We need the upright shaft that joins a fly trap's clear cover to the toothed wheel below, so that both turn as one at 1 rpm. Heights are from the step in the fixed hub that carries it, up positive, in mm.

- Hub: bore 9.3 at the step, narrowing slightly down to −3.1; above the step, 11.6 widening to 11.9.
- Cover: D socket 7.6 across, flat 2.6 from the axis, from +1.5 to +13.8, drafted 0.6°. Above it is a recess 8 wide at its floor, open at +16.
- Wheel: the same D from −3.7 to −9.2, with its flat facing the same way. A 2.9 mm tapping screw comes up through its floor and reaches 6.5 into the shaft.

The wheel drives the cover anticlockwise from above. A blocked cover puts 1.2 N m through the shaft. The cover must click on, and come off by hand with 25 N at most. 200,000 a year.

Acetal slides well in a plastic hub and is springy, so bearing and catch can be one injection moulding. A 10.2 mm collar, 1.5 mm thick, rests on the hub's step above a 9 mm journal.

Both ends are 7.4 mm rounds with a flat 2.5 mm from the axis, 0.1 mm free on each side. The flat's half width is √(3.7² − 2.5²) = 2.7 mm, so a stall presses its driving edge with at least 1200 / 2.7 = 440 N. That edge must stay solid. The tongue that holds the cover therefore lies 90° round, on the idle side.

The tongue is 1.6 mm thick and 9 mm long, behind a 1.1 mm slot. Its barb stands 0.5 mm proud and bends it about 0.4 mm in the socket. The tongue's round back lies 0.93 mm from the centroid of its section: 3 × 0.93 × 0.4 / 7.7² = 1.9% strain. Ramps above and below let the cover click on and pull off. A slide in the mould forms the underside of the barb.

CAD program (CadQuery, mm):

```python
"""Spindle."""

import math
import cadquery as cq

WALL = 1.5
DRAFT = 0.6
PLAY = 0.3
WELL_Z, THRUST_Z = 52.9, 56  # foot of the hub, and its step, which carries all that turns; z = 0 is the table under the trap
GATE_BOSS_Z = 45.3
KEY_D = 7.4
KEY_FLAT = 2.5
SPINDLE_TOP = 71.5
JOURNAL_D, COLLAR_D, COLLAR_TOP, SPINDLE_Z = 9, 10.2, THRUST_Z + WALL, GATE_BOSS_Z + WALL
TONGUE_T, TONGUE_Z, SLOT_W = 1.6, 62.5, 1.1
BARB, BARB_W, BARB_RAMP, BARB_Z = 0.5, 3, 55, 70.2  # its catch
PILOT_D = 2.3
ROOF_Z = 72
DIMPLE_Z = 69.8


def lean(height, angle=DRAFT):
    return height * math.tan(math.radians(angle))


def turned(*points):
    """A section (r, z) revolved about z."""
    return cq.Workplane("XZ").polyline(points).close().revolve(360, (0, 0, 0), (0, 1, 0))


def d_section(plane, d, flat):
    """A round with a flat on +x."""
    half = math.sqrt((d / 2) ** 2 - flat**2)
    return cq.Workplane(plane).moveTo(flat, half).threePointArc((-d / 2, 0), (flat, -half)).close()


def key(root, tip):
    """A drafted D end of the spindle."""
    plane = cq.Plane(origin=(0, 0, root), xDir=(1, 0, 0), normal=(0, 0, tip - root))
    return d_section(plane, KEY_D, KEY_FLAT).extrude(abs(tip - root), taper=DRAFT)


crest = KEY_D / 2 - lean(DIMPLE_Z - COLLAR_TOP) + BARB
slot = KEY_D / 2 - lean(TONGUE_Z - COLLAR_TOP) - TONGUE_T

spindle = (
    turned(
        (0, WELL_Z - PLAY),
        (JOURNAL_D / 2 - lean(THRUST_Z - WELL_Z + PLAY), WELL_Z - PLAY),
        (JOURNAL_D / 2, THRUST_Z),
        (COLLAR_D / 2, THRUST_Z),
        (COLLAR_D / 2, COLLAR_TOP),
        (0, COLLAR_TOP),
    )
    .union(key(COLLAR_TOP, SPINDLE_TOP))
    .union(key(WELL_Z - PLAY, SPINDLE_Z))
)
spindle = spindle.faces("<Z or >Z").edges("%CIRCLE").chamfer(0.4)

# A slot frees the tongue on the key's idle side, so that the driving edge of the flat is solid from end to end.
tongue_slot = (
    cq.Workplane("YZ")
    .polyline([
        (slot - SLOT_W, TONGUE_Z),
        (slot, TONGUE_Z),
        (slot + 0.1, SPINDLE_TOP),
        (slot - SLOT_W - 0.1, SPINDLE_TOP),
    ])
    .close()
    .extrude(KEY_D, both=True)
    .faces("<Z")
    .edges("|X")
    .fillet(0.4)
)
spindle = spindle.cut(tongue_slot)

barb = turned(
    (crest - lean(0.5, BARB_RAMP), BARB_Z - 0.5),
    (crest, BARB_Z),
    (crest, BARB_Z + 0.2),
    (crest - BARB - 0.2, SPINDLE_TOP),
    (crest - 2 * BARB, SPINDLE_TOP),
).intersect(
    cq.Workplane("XY", origin=(0, 0, TONGUE_Z)).box(
        BARB_W, KEY_D, ROOF_Z - TONGUE_Z, centered=(True, False, False)
    )
)
spindle = spindle.union(barb)  # ramped both ways

mouth, end = PILOT_D / 2 + 0.05, TONGUE_Z - WALL
spindle = spindle.cut(
    turned((0, SPINDLE_Z), (mouth, SPINDLE_Z), (mouth - lean(end - SPINDLE_Z), end), (0, end))
)

result = spindle
```
